Air at up to 0.7 MPa, from either side, moves this part 100 mm along a polished, hard-anodised bore of 12 mm, at up to 500 mm/s. It drives one of two rods in a slide table.

Requirements, measured from its front face:
- An M4 stud enters by 6 mm and clamps a magnet holder, 6.9 mm across, against the face.
- No air may pass along the stud.
- It carries a two-way nitrile seal, 12.5 mm outside, 8 mm inside and 1.6 mm wide.
- Thrust per rod is 79 N.
- At assembly a screw is tightened at the far end of the rod. The fitter can then reach only the rear face of this part, through the open bore, and must keep it from turning.
- Grease for life, no oil in the air.
- 6,000 pieces a year.

Brass C360 slides well on a greased, hard-anodised bore and is quick to turn, so the piston can be one piece without a guide ring. At 11.9 mm it has 0.1 mm of play in the bore.

The M4 thread is blind, 7.2 mm deep, which closes the leak path along the stud without another seal. A slot across the rear face, 2 mm wide and 1.5 mm deep, takes a screwdriver. The 13 mm length leaves 2.6 mm of solid brass between the drill point and the slot.

The seal sits 3 mm from the front in an 8 mm groove, 2.1 mm wide. Its 2.25 mm radial height is pressed into 2 mm, a squeeze of 11 %. Between groove and thread 2 mm of metal remain. The rear edge has a larger chamfer, 0.6 mm long.

CAD program (build123d, mm):

```python
"""Piston. Its thread is blind, so no air passes along the rod."""

import math
from build123d import *

BORE_D = 12
EDGE = 0.3  # broken edges and lead-ins
SLIP = 0.1
THREAD_PITCH = {2: 0.4, 2.5: 0.45, 4: 0.7, 5: 0.8, 8: 1}
TAP_DRILL = {2: 1.6, 4: 3.3, 5: 4.2, 8: 7}
DRILL_POINT = 140
THREAD_MOUTH = 0.15  # countersink beyond the major radius
PISTON_LEN, PISTON_THREAD = 13, 7.2
PISTON_GROOVE_AT, PISTON_GROOVE_D, PISTON_GROOVE_W = 3, 8, 2.1  # the seal is squeezed 11 %
PISTON_SLOT_W, PISTON_SLOT_DEPTH = 2, 1.5
PLUS_X = (1, 0, 0)
PLUS_Y = (0, 1, 0)
MINUS_Z = (0, 0, -1)


def facing(way, *points):
    """Places at the points, with their z turned that way."""
    across = PLUS_Y if way[0] else PLUS_X
    return [Plane(point, x_dir=across, z_dir=way).location for point in points]


def turned(*profile):
    """A solid of revolution about z, through (diameter, z) points."""
    with BuildPart() as solid:
        with BuildSketch(Plane.XZ):
            with BuildLine():
                Polyline(*[(d / 2, z) for d, z in profile], close=True)
            make_face()
        revolve(axis=Axis.Z)
    return solid.part


def point_length(d):
    return d / 2 / math.tan(math.radians(DRILL_POINT / 2))


def drill_depth(size, thread):
    """Full-diameter depth of the tap drill under a blind thread."""
    return thread + 1.5 * THREAD_PITCH[size] + 0.02


def tapped(size, thread, through=False):
    """The room of a tapped hole below z = 0: countersink, thread and, if blind, the drilled end."""
    mouth = [(0, 0), (size + 2 * THREAD_MOUTH, 0), (size, -THREAD_MOUTH), (size, -thread)]
    if through:
        return turned(*mouth, (0, -thread))
    d, depth = TAP_DRILL[size], drill_depth(size, thread)
    return turned(*mouth, (d, -thread), (d, -depth), (0, -depth - point_length(d)))


def cut(room, way, *points):
    """Takes a hole's room out of the piece at hand, at points of a face that looks that way."""
    with Locations(*facing(way, *points)):
        add(room, mode=Mode.SUBTRACT)


d, groove_end = BORE_D - SLIP, PISTON_GROOVE_AT + PISTON_GROOVE_W
with BuildPart() as piston:
    add(turned((0, 0), (d - 2 * EDGE, 0), (d, EDGE), (d, PISTON_GROOVE_AT), (PISTON_GROOVE_D, PISTON_GROOVE_AT), (PISTON_GROOVE_D, groove_end),
               (d, groove_end), (d, PISTON_LEN - 2 * EDGE), (d - 2 * EDGE, PISTON_LEN), (0, PISTON_LEN)))
    cut(tapped(4, PISTON_THREAD), MINUS_Z, (0, 0, 0))
    with Locations((0, 0, PISTON_LEN)):
        Box(2 * BORE_D, PISTON_SLOT_W, 2 * PISTON_SLOT_DEPTH, mode=Mode.SUBTRACT)

result = piston.part
```
